- Carries the two swinging fingers of a small gripper on the end of its linear actuator.
- Datum: centre of the actuator's front face; z towards the fingertips, x the way the fingers open, mm.
- Actuator: 36 mm diameter, with M3 threads at y ±14. Its 10 mm rod slides out along z.
- Fingers: 12 mm thick, turning on 4 mm hardened pins, 18 long, that lie along y at x ±19, z 11. The pins stay fixed.
- The rod works both fingers at 19 mm from their pins, with up to 750 N in all. The work is held 68 mm from the pins. Gripping pulls the rod in.
- Payload 30 N; wet, gritty work.
- 20 a year.

The pins must stay parallel and close to the actuator, so I mill base and lugs from one piece of 6061. A 12.2 mm channel leaves 0.1 mm at each side of the fingers, and two 3.4 mm lugs.

At peak each pin takes 375 N from the rod and about 105 N from the grip, together 390 N. The pins end 0.5 mm inside the lugs' outer faces, so they bear on 2.9 mm of each. Shared by two lugs, that's 195 / (4 × 2.9) = 17 MPa. The pin holes are reamed 0.02 mm under size through both lugs in one pass, which aligns them and holds the pins.

Gripping presses the palm onto the actuator. The two M3 screws see the rod's full force only if the fingers jam while opening, 375 N each. They're countersunk in the 3 mm base. An 11 mm hole clears the rod. The base is round where it covers the actuator and 52 mm long under the fingers.

CAD program (FreeCAD, mm):

```python
"""Palm. The actuator's front face, the brief's datum, lies at z = 110 here."""

import FreeCAD as App
import Part
from FreeCAD import Vector

UP = Vector(0, 0, 1)
DOWN = Vector(0, 0, -1)
LEFT = Vector(0, 1, 0)
CLEARANCE = {3: 3.4, 4: 4.5, 5: 5.5, 6: 6.6, 8: 9}
PRESS = 0.02  # the pin holes are this much under size
GRIP_D = 36
PALM_Z = 110
PALM_SCREW = 14
FINGER_X = 19
FINGER_Z = 121
FINGER_T = 12


def oblong(x0, y0, x1, y1, z, height, radius=0):
    """A block on level z; radius rounds its upright edges."""
    block = Part.makeBox(x1 - x0, y1 - y0, height, Vector(x0, y0, z))
    if radius:
        upright = [e for e in block.Edges if abs(e.CenterOfMass.z - z - height / 2) < 0.01
                   and e.BoundBox.XLength < 0.01 and e.BoundBox.YLength < 0.01]
        block = block.makeFillet(radius, upright)
    return block


def drill(part, spots, out, d, depth, lead=0):
    """Holes from a face that looks toward out; lead is a chamfer or a countersink."""
    for spot in spots:
        tool = Part.makeCylinder(d / 2, depth - lead, spot - out * lead, out * -1)
        if lead:
            tool = tool.fuse(Part.makeCone(d / 2 + lead, d / 2, lead, spot, out * -1))
        part = part.cut(tool)
    return part


def countersink(part, spots, out, screw, depth):
    """For ISO 10642 heads."""
    return drill(part, spots, out, CLEARANCE[screw], depth, lead=(2.24 * screw - CLEARANCE[screw]) / 2)


def make_palm():
    half, depth, reach = FINGER_T / 2 + 3.5, FINGER_Z - PALM_Z + 6, FINGER_X + 7
    foot = Part.makeCylinder(GRIP_D / 2, 3, Vector(0, 0, PALM_Z))
    foot = foot.fuse(oblong(-reach, -half, reach, half, PALM_Z, 3, 3)).removeSplitter()
    corners = [e for e in foot.Edges if abs(e.CenterOfMass.z - PALM_Z - 1.5) < 0.01
               and abs(e.CenterOfMass.x) < GRIP_D / 2 and abs(abs(e.CenterOfMass.y) - half) < 0.01]
    foot = foot.makeFillet(4.5, corners)
    palm = foot.fuse(oblong(-reach, -half, reach, half, PALM_Z, depth, 3)).removeSplitter()
    palm = palm.cut(oblong(-2 * reach, -FINGER_T / 2 - 0.1, 2 * reach, FINGER_T / 2 + 0.1, PALM_Z + 3, depth))
    palm = drill(palm, [Vector(0, 0, PALM_Z)], DOWN, 11, 3)
    palm = countersink(palm, [Vector(0, s * PALM_SCREW, PALM_Z + 3) for s in (-1, 1)], UP, 3, 3)
    palm = drill(palm, [Vector(s * FINGER_X, half, FINGER_Z) for s in (-1, 1)], LEFT, 4 - PRESS, 2 * half)
    return palm.removeSplitter()


result = make_palm()
Part.show(result)
```
